Please design the clockwise propeller (seen from above) for a toy quadcopter, 400,000 a year. It must lift 32.5 gf at about 4,500 rpm on 4 mN m, and 45 gf at 5,300 rpm.

Datum: rotor axis, 12 mm above the body's seam, z up. The 1.97 mm shaft ends at z 13.8. It has a flat 0.7 from the axis from z 6.5 up, and a 1.25 mm cross hole at z 9, square to the flat, for a 1.2 x 6.5 mm tapping screw. A clip 4 mm wide, with its top at z 0.1, carries the hub.

Below the blades lie a motor hood, up to z 7.3, which stands beside the hub from 4.4 to 16 mm off the axis, and guard rods, up to z 4.2 at radius 50, 5.5 at 61 and 7.7 at 68; they turn up beyond radius 71. The blades must miss them even in fast flips. Neighbouring axes are 163 mm apart. Blades hit walls and furniture, and owners change them with a screwdriver.

The guard's upturned rods limit the radius, so I take two blades of 69 mm. A large disc needs the least power for a given lift. PP survives strikes that would chip a stiffer plastic, and moulds in one shot; the screw's holes need slides.

Seen from above, a blade is 17 mm wide at 20 mm radius and narrows to 8 near the tip. Pitch falls from 22° to 15°, as the outer blade moves faster. Whether this gives 32.5 gf on 4 mN m is to be tested.

In a flip the blades want to lag and dip. They are therefore 2.3 mm thick at the hub and 0.8 mm toward the tip, and sit high on a 14 mm hub, so their underside at 61 mm radius is at z 10.3, well over the rods.

The hub stands on the clip. A flat in its bore allows one position only, so the cross screw goes straight through the shaft. The hub's lower part is hollow, which keeps its walls thin.

The part in CadQuery (millimetres):

```python
"""Propeller B."""

import math
import cadquery as cq

HUB_Z, HUB_H, HUB_D = 12, 14, 8.4
BLADE = [(2, 2, -2.6, 1.3, 21), (6, 2.4, -5.4, 1.1, 20), (10, 2.8, -8.7, 0.9, 20), (14.5, 3.1, -12.3, 0.7, 21), (20, 3.3, -14, 0.6, 22), (28, 3.4, -13.2, 0.5, 22), (39, 3.4, -11.4, 0.4, 20),
         (51, 3.2, -9.2, 0.4, 18), (61, 3, -7.3, 0.4, 16), (66.5, 2.5, -5.9, 0.5, 15), (69, 1, -3.8, 0.8, 15)]
BLADE_EDGE = 0.6
BLADE_THICK = [(2, 2.4), (10, 1.9), (20, 1.35), (39, 0.95), (61, 0.8)]  # radius, thickness at mid-chord: a stout root keeps the tip off the guard in a flip
PROP_SCREW_Z, PROP_SCREW_SEAT = 9, 2.9
BUSH_BORE = 2
BUSH_L = 2
BUSH_Z = (-4.3, 9.6)
CLIP_T = 0.4
CLIP_Z = BUSH_Z[1] + BUSH_L + 0.1
FLAT, FLAT_FROM = 0.7, 6.5  # axis to the flat that clocks the hub, and where it starts above the hub's foot
LEAD_IN = 0.3
PROP_SCREW = (1.2, 6.5)


def between(rows, x):
    """The row at x, on curves that pass through the given rows and never overshoot them."""
    x = min(max(x, rows[0][0]), rows[-1][0])
    k = min(sum(r[0] <= x for r in rows), len(rows) - 1) - 1
    rate = lambda i, c: (rows[i + 1][c] - rows[i][c]) / (rows[i + 1][0] - rows[i][0])

    def slope(i, c):
        p, q = rate(max(i - 1, 0), c), rate(min(i, len(rows) - 2), c)
        return 2 * p * q / (p + q) if p * q > 0 else 0

    h = rows[k + 1][0] - rows[k][0]
    t = (x - rows[k][0]) / h
    return [(1 + 2 * t) * (1 - t) ** 2 * rows[k][c] + t * (1 - t) ** 2 * h * slope(k, c) + t * t * (3 - 2 * t) * rows[k + 1][c] + t * t * (t - 1) * h * slope(k + 1, c)
            for c in range(1, len(rows[0]))]


def pilot(screw):
    return round(0.78 * screw[0] * 20) / 20


def blade_line(row, lift=0.0):
    """Three points of a blade's cambered section: leading edge, middle, trailing edge."""
    r, lead, trail, drop, pitch = row
    fall = (lead - trail) * math.tan(math.radians(pitch))
    z, swell = HUB_H - drop, between(BLADE_THICK, r)[0] / BLADE_EDGE
    return [cq.Vector(r, lead, z + lift), cq.Vector(r, (lead + trail) / 2, z - fall / 2 + 0.04 * (lead - trail) + swell * lift), cq.Vector(r, trail, z - fall + lift)]


def prop_screw_holes(reach=HUB_D):
    """Across the hub: the well and clearance hole on the -y side, and the pilot on the +y side."""
    bore = lambda d, y, length: cq.Workplane("XZ", origin=(0, y, PROP_SCREW_Z)).circle(d / 2).extrude(length)
    return bore(2.6, -PROP_SCREW_SEAT, reach).union(bore(PROP_SCREW[0] + 0.1, 0, reach)), bore(pilot(PROP_SCREW), 0, -reach)


def make_propeller_a():
    """Turns anticlockwise, seen from above."""
    sections = []
    for row in BLADE:
        back, face = blade_line(row, BLADE_EDGE / 2), blade_line(row, -BLADE_EDGE / 2)
        sections.append(cq.Wire.assembleEdges([cq.Edge.makeThreePointArc(*back), cq.Edge.makeLine(back[2], face[2]), cq.Edge.makeThreePointArc(*face[::-1]), cq.Edge.makeLine(face[0], back[0])]))
    blade = cq.Workplane(obj=cq.Solid.makeLoft(sections))
    r, bore, seat = HUB_D / 2, BUSH_BORE / 2, CLIP_Z + CLIP_T - HUB_Z
    hub = (
        cq.Workplane("YZ")
        .polyline([(bore + 0.08, seat + LEAD_IN), (bore + 0.08 + LEAD_IN, seat), (1.9, seat), (2.05, 6.5), (3.1, 6.5), (3.2, 0), (r - 0.22, 0), (r, HUB_H - 2), (r - 0.05, HUB_H - 0.9), (r - 0.9, HUB_H),
                   (bore + 0.05, HUB_H), (bore, HUB_H - 3), (bore, HUB_H - 7)])
        .close()
        .revolve(360, (0, 0, 0), (0, 1, 0))
    )
    flat = (  # the bore's flat, with its lead-in
        cq.Workplane("YZ")
        .polyline([(-bore - 0.2, FLAT_FROM + 0.1), (-FLAT - 0.03, FLAT_FROM + 1), (-FLAT - 0.03, HUB_H), (-bore - 0.2, HUB_H)])
        .close()
        .extrude(bore, both=True)
    )
    prop = hub.union(flat).union(blade).union(blade.rotate((0, 0, 0), (0, 0, 1), 180))
    for hole in prop_screw_holes():
        prop = prop.cut(hole)
    return prop


def make_propeller_b():
    """Turns clockwise, seen from above."""
    return make_propeller_a().mirror("XZ")


result = make_propeller_b()
```
